The shaft of a 1.5 kW servo motor with brake, 10,000 a year. Stations in mm behind the flange face:
- Customer's hub: 22 h6 from -55, at least 48 long; key 8 x 7 x 42; M5 end thread.
- Optional seal for a 30 mm shaft: -2.5 to 4.5.
- Bearing 30 x 62 x 16 from 7, held both ways.
- Rotor core, bore 32.1 with a 4.9 mm key 1.5 high, 28 to 84, between 2 mm rings pressed on 32.
- Brake hub, bore 25, 99 to 116.5, key 8 x 7 x 14, 1.2 mm circlip behind.
- Bearing 20 x 47 x 14 from 136.
- Encoder on a 1:10 taper, 9 mm at 153.5, 10 long, drawn on by an M4 screw.

Loads: 21.5 N m peak; 20 N m at the brake; 490 N across at -29.5; 196 N along. 3000 rpm. Core, hub and rear bearing go on from the rear.

The neighbours' bores set most diameters, so the work lies in order and shoulders. Behind a 36 mm collar the shaft steps down through 32, 28, 25, 20 and 9 mm, and each piece slides freely over the seats behind its own.

The collar fills the 3 mm between front bearing and first ring and serves both as a stop. A circlip groove on the bearing's other side holds it both ways.

Stress is low. At the drive keyway 18 mm remains, and peak torque gives 21,500 / (π x 18³ / 16) = 19 MPa. At that keyway's rear end the side load bends with 490 x 21 N mm, or 18 MPa. A 1.5 mm radius eases the step at the shoulder. Plain C45, turned from bar, is strong enough.

Under the optional seal it is too soft. At 3000 rpm the lip runs at π x 0.0299 x 50 = 4.7 m/s, and handbooks ask for 55 HRC above 4 m/s; untreated C45 stays far below that, and the lip would wear a groove and leak. Before a shaft is made for a seal, its land from -2.5 to 4.5 must be induction-hardened to 55 HRC and then plunge-ground to 29.9 mm, without feed marks.

All three keyways face the same way, for one milling set-up. The threaded holes at both ends have 60° centres, between which the seats are ground so that they run true to each other.

The part in build123d (millimetres):

```python
"""Shaft."""

from build123d import *

PITCH = {2.5: 0.45, 3: 0.5, 4: 0.7, 5: 0.8}
SEAM_Z = 104
REAR_L = 51
REAR_Z = SEAM_Z + REAR_L
SPRING_SHOULDER = 2.5
FRONT_BEARING, FRONT_BEARING_Z = (30, 62, 16, 38), 7  # 6206-2Z
REAR_BEARING = (20, 47, 14, 28.6)  # 6204-2Z
FRONT_GROOVE_D = 28.6
FRONT_GROOVE_W = 1.6
WAVE_H = 2.5
BORE_CLIP_Z = FRONT_BEARING_Z + FRONT_BEARING[2]
WAVE_Z = REAR_Z - SPRING_SHOULDER - WAVE_H
REAR_BEARING_Z = WAVE_Z - REAR_BEARING[2]
STACK_Z = 28
BALANCE_T = 2
BRAKE_HUB_L = 17.5
BRAKE_HUB_Z = 99
SHAFT_D, SHAFT_OUT, SHOULDER_Z, SHOULDER_R, SHAFT_CHAMFER, SEAL_LAND_D = 22, 55, -4, 1.5, 1, 29.9
END_M, END_TAP, END_CENTRE_D = 5, 13, 8.8
KEY_W, KEY_H, KEY_DEPTH, KEY_L, KEY_FROM, HUB_KEY_L = 8, 7, 4, 42, 4.5, 14  # DIN 6885 A
KEYWAY_W = KEY_W - 0.03  # P9, tight on the key
SEAT_FIT = 0.01
RING_FIT = 0.06
HUB_FIT = 0.015
EDGE = 0.5
COLLAR_D, CORE_SEAT_D, CORE_SEAT_Z, NECK_D, HUB_SEAT_D = 36, 32, 88, 28, 25
CORE_KEYWAY_W, CORE_KEYWAY_DEPTH = 5, 1.8
SHAFT_GROOVE_D = 23.9
SHAFT_GROOVE_W = 1.3
TAIL_D, TAPER_Z, TAPER_L, TAPER = 9, 153.5, 10, 1 / 10  # the 9 mm taper of hollow-shaft encoders
TAIL_M = 4
TAIL_TAP = 9.5
TAIL_CENTRE_D = 5.5
TAIL_Z, TAIL_END_D = TAPER_Z + TAPER_L, TAIL_D - TAPER * TAPER_L
COLLAR_Z = STACK_Z - BALANCE_T
SHAFT_CLIP_Z = BRAKE_HUB_Z + BRAKE_HUB_L


def outline(*corners):
    """A face from corners (x, y), or (x, y, radius) where they are rounded."""
    face = Face(Wire.make_polygon([c[:2] for c in corners]))
    for x, y, radius in (c for c in corners if len(c) == 3):
        face = face.fillet_2d(radius, [face.vertices().sort_by_distance((x, y, 0))[0]])
    return face if face.normal_at().Z > 0 else -face


def section(*corners):
    """Half a lengthwise section, from corners (r, z), to revolve about z."""
    return Plane.XZ * outline(*corners)


def annulus(outside, bore, z=0):
    with BuildSketch(Plane.XY.offset(z)) as ring:
        Circle(outside / 2)
        Circle(bore / 2, mode=Mode.SUBTRACT)
    return ring.sketch


def drill_depth(m, thread):
    return thread + 1.6 * PITCH[m]


def tapped_hole(m, thread):
    """A blind hole, tapped so deep, at each open location."""
    CounterBoreHole((m - PITCH[m]) / 2, m / 2, thread, drill_depth(m, thread))


def shaft_front():
    """Corners (r, z) from the drive end to the collar."""
    end, land, seat = SHAFT_D / 2, SEAL_LAND_D / 2, (FRONT_BEARING[0] + SEAT_FIT) / 2
    return [(end - SHAFT_CHAMFER, -SHAFT_OUT), (end, SHAFT_CHAMFER - SHAFT_OUT), (end, SHOULDER_Z, SHOULDER_R), (land - EDGE, SHOULDER_Z), (land, SHOULDER_Z + EDGE),
            (land, FRONT_BEARING_Z - 1), (seat, FRONT_BEARING_Z - EDGE), (seat, BORE_CLIP_Z, EDGE), (COLLAR_D / 2, BORE_CLIP_Z)]


def shaft_rear():
    """Corners (r, z) from the encoder end to the collar."""
    tail, seat, hub = TAIL_D / 2, (REAR_BEARING[0] + SEAT_FIT) / 2, (HUB_SEAT_D + HUB_FIT) / 2
    core, journal_end = (CORE_SEAT_D + RING_FIT) / 2, WAVE_Z + EDGE
    return [(TAIL_END_D / 2, TAIL_Z), (tail, TAPER_Z), (tail, journal_end, EDGE), (seat - EDGE, journal_end), (seat, journal_end - EDGE), (seat, REAR_BEARING_Z, EDGE),
            (hub - EDGE, REAR_BEARING_Z), (hub, REAR_BEARING_Z - EDGE), (hub, BRAKE_HUB_Z, EDGE), (NECK_D / 2, BRAKE_HUB_Z), (NECK_D / 2, CORE_SEAT_Z, EDGE),
            (core - EDGE, CORE_SEAT_Z), (core, CORE_SEAT_Z - 2 * EDGE), (core, COLLAR_Z, EDGE), (COLLAR_D / 2, COLLAR_Z)]


def keyways():
    """Width, floor's radius, first and last station of each keyway; all three face +x."""
    return [(KEYWAY_W, SHAFT_D / 2 - KEY_DEPTH, KEY_FROM - SHAFT_OUT, KEY_FROM - SHAFT_OUT + KEY_L),
            (CORE_KEYWAY_W, CORE_SEAT_D / 2 - CORE_KEYWAY_DEPTH, STACK_Z - CORE_KEYWAY_W / 2, CORE_SEAT_Z + CORE_KEYWAY_W),
            (KEYWAY_W, HUB_SEAT_D / 2 - KEY_DEPTH, BRAKE_HUB_Z + 1, BRAKE_HUB_Z + 1 + HUB_KEY_L)]


with BuildPart() as shaft:
    revolve(section((0, -SHAFT_OUT), *shaft_front(), *reversed(shaft_rear()), (0, TAIL_Z)), Axis.Z)
    extrude(annulus(COLLAR_D, FRONT_GROOVE_D, FRONT_BEARING_Z), -FRONT_GROOVE_W, mode=Mode.SUBTRACT)
    extrude(annulus(COLLAR_D, SHAFT_GROOVE_D, SHAFT_CLIP_Z), SHAFT_GROOVE_W, mode=Mode.SUBTRACT)
    for width, floor, start, end in keyways():
        with BuildSketch(Plane.YZ.offset(floor)), Locations((0, (start + end) / 2)):
            SlotOverall(end - start, width, rotation=90)
        extrude(amount=KEY_H, mode=Mode.SUBTRACT)
    # A tapped centre hole in each end
    for face, m, thread, centre in ((Plane.YX.offset(SHAFT_OUT), END_M, END_TAP, END_CENTRE_D), (Plane.XY.offset(TAIL_Z), TAIL_M, TAIL_TAP, TAIL_CENTRE_D)):
        with Locations(face):
            tapped_hole(m, thread)
            CounterSinkHole(m / 2, centre / 2, thread, 60)

result = shaft.part
```
